A belt jackshaft turns at 3,000 rpm in two sealed ball bearings 6205 (25 x 52 x 15 mm). Something must hold their inner rings apart, so that the end screw can clamp the whole stack without loading the balls.
- Shaft: 25 mm diameter through both bearings.
- Housing: the shoulders behind the two outer rings are 62 mm apart, and the bore between them is 46 mm.
- Inner rings: 33.6 mm outside diameter at their side faces; the seals begin beyond that.
- Clamping force from the M10 end screw: about 27 kN, through pulley hub, rings and spacer.
- It lies loose between the bearings when the shaft is pushed through.
- 1,000 a year.

The length decides everything: 62 mm, the same as between the housing's shoulders, so that clamping the inner rings doesn't push the balls sideways. Turning gives two square end faces and that length in one piece of S235 tube.

The outside is 32 mm, which keeps it on the inner rings and off the seals. The bore is 26 mm, half a millimetre clear of the shaft all round, so the shaft passes through without having to fit. All edges have a 0.5 mm chamfer, which leaves end faces from 27 to 31 mm in diameter. They are the most heavily loaded place: 27 kN on 182 mm² is 148 MPa, below the yield of 235 MPa.

The part in CadQuery (millimetres):

```python
"""Jackshaft spacer."""

import cadquery as cq

PIVOT_T = 10
SPINDLE_BEARING = (25, 52, 15)
JACK_HOUSING_L = 82

bore = 26
d = 32
length = JACK_HOUSING_L + PIVOT_T - 2 * SPINDLE_BEARING[2]
lead = 0.5

result = (
    cq.Workplane("XY")
    .circle(d / 2)
    .circle(bore / 2)
    .extrude(length)
    .faces("<Z or >Z")
    .edges()
    .chamfer(lead)
)
```
